In a prosthetic hand's thumb drive, a motor lies beside its gearhead and drives it through two small gear stages. This part holds both units and the gears in line.

- Motor and gearhead are 10 mm in diameter, parallel, 10.9 mm apart, on the same side. Each has an M6 × 0.5 nose 2 mm long.
- A layshaft lies midway between them, in a bush of 3 mm outside diameter.
- Gears on the other side: two layers, 4.0 mm high in all, the largest 7.6 mm across. They are fitted from that side, and a lid closes it. The lid carries the layshaft's second bush; a spigot 0.6 mm high locates it in the gears' room, with 0.02 mm of play.
- The hand's platform is a plane 5.7 mm from the gearhead's axis, on the side away from the motor. It has two M2 threads, 8.3 and 12.8 mm to one side of that axis, and 3.5 mm from the motors' mounting faces toward the gears.
- Width across the row of motors: at most 13 mm, except for what lies flat on the platform.
- 200 a year.

The gears run well only if three axes are parallel and correctly spaced, so all three seats belong in one piece and one set-up. That makes the box a milled block of 7075-T6, worked from the gears' side.

A 2 mm wall carries the seats, as thick as the noses are long. Between a 6 mm and the 3 mm seat only 0.95 mm of metal is left, which is why the wall is solid alloy and not a plastic moulding. The gears lie in one straight slot, 8.5 mm wide and 4.8 mm deep. It clears the largest gear by 0.4 mm a side, is roughed in one pass and then finished to width, and leaves 0.8 mm of depth for the lid's spigot, which lines up the layshaft's two bushes.

The block is 11.2 mm wide, little more than the motors. A foot 2 mm thick reaches out on one side for both M2 screws, where a driver passes the motor. Two M1.6 holes in opposite corners take the lid. The one near the platform lies 4.0 mm below the gearhead's axis. A cap screw's head, 3.0 mm across or 3.14 mm if knurled, then reaches down 5.50 to 5.57 mm, and clears the platform, at 5.69 mm, by at least 0.12 mm; from 4.2 mm it would reach 5.70 to 5.77 mm and keep the box off its seat. Between the hole and the slot, 0.75 mm of metal remains. The lid's designer is asked to put its hole at the same 4.0 mm.

The model, in OpenSCAD:

```openscad
// Transfer box. Origin on the gearhead's axis, in the motors' mounting face; x points from the platform to the motor, z from the gears to the motors.

$fn = 96;
eps = 0.01;

THUMB_FOOT = [0, -11.5, 18];
THUMB_TILT = 10;  // the swing axis leans toward the back
MODULE = 0.5;
WORM_PITCH_D = 6;
PLATFORM_THICK = 6;
M2_CLEAR = 2.2;
SWING_TEETH = 36;
SWING_WHEEL_AT = 14;
SWING_CUT = (MODULE * SWING_TEETH + WORM_PITCH_D) / 2;
SWING_CENTRES = SWING_CUT + 0.05;  // from the thumb's swing axis to the worm that the gearhead drives, in line with it
CASE_HALF = 5.6;
CASE_END = 3.5;
BOX_LUGS = [[-10, -13], [-5.5, -13]];
LUG_THICK = 2;
GEARHEAD_LONG = 13;
MOUNT_D = 6;
SPUR_MODULE = 0.3;
SPUR_TEETH = 24;
SPUR_CENTRES = 5.45;
BOX_WALL = 2;
BOX_ROOM = 4.8;
LAYSHAFT_SEAT = 3;
LID_SCREWS = [[-4, 4.2], [2 * SPUR_CENTRES + 3.8, -3.8]];  // the first screw's head just clears the platform
LID_SCREW_D = 1.6;
CORNER = 1;

WORM_X = THUMB_FOOT[0] + SWING_WHEEL_AT * cos(THUMB_TILT) - SWING_CENTRES * sin(THUMB_TILT);
WORM_Y = THUMB_FOOT[1] + SWING_WHEEL_AT * sin(THUMB_TILT) + SWING_CENTRES * cos(THUMB_TILT);
BOX_FACE = CASE_END - GEARHEAD_LONG;

floor_x = PLATFORM_THICK - WORM_X;
box_end = 2 * SPUR_CENTRES + CASE_HALF;
deep = BOX_WALL + BOX_ROOM;

module box_outline() {
    hull() {
        translate([floor_x, -CASE_HALF])
            square([box_end - CORNER - floor_x, 2 * CASE_HALF]);
        for (side = [-1, 1])
            translate([box_end - CORNER, side * (CASE_HALF - CORNER)])
                circle(r = CORNER);
    }
}

// A lug on the platform; y is given in the hand's frame.
module foot_lug(y) {
    end = y - WORM_Y - 2.2;
    translate([floor_x, end, -deep])
        cube([LUG_THICK, -end, deep]);
}

// A screw hole through the lug; y and z are given in the hand's frame.
module lug_hole(y, z) {
    translate([floor_x - eps, y - WORM_Y, z - BOX_FACE])
        rotate([0, 90, 0])
            cylinder(d = M2_CLEAR, h = LUG_THICK + 2 * eps);
}

module gear_room() {
    hull()
        for (x = [0, 2 * SPUR_CENTRES - 1])
            translate([x, 0])
                circle(d = SPUR_MODULE * (SPUR_TEETH + 2) + 0.7);
}

difference() {
    union() {
        translate([0, 0, -deep])
            linear_extrude(deep)
                box_outline();
        foot_lug(BOX_LUGS[0][0]);
    }

    for (lug = BOX_LUGS)
        lug_hole(lug[0], lug[1]);

    translate([0, 0, -deep - eps])
        linear_extrude(BOX_ROOM + eps)
            gear_room();

    seats = [MOUNT_D, LAYSHAFT_SEAT, MOUNT_D];
    for (k = [0 : 2])
        translate([k * SPUR_CENTRES, 0, -BOX_WALL - eps])
            cylinder(d = seats[k], h = BOX_WALL + 2 * eps);

    for (at = LID_SCREWS)
        translate([at[0], at[1], -deep - eps])
            cylinder(d = LID_SCREW_D, h = deep + 2 * eps);
}
```
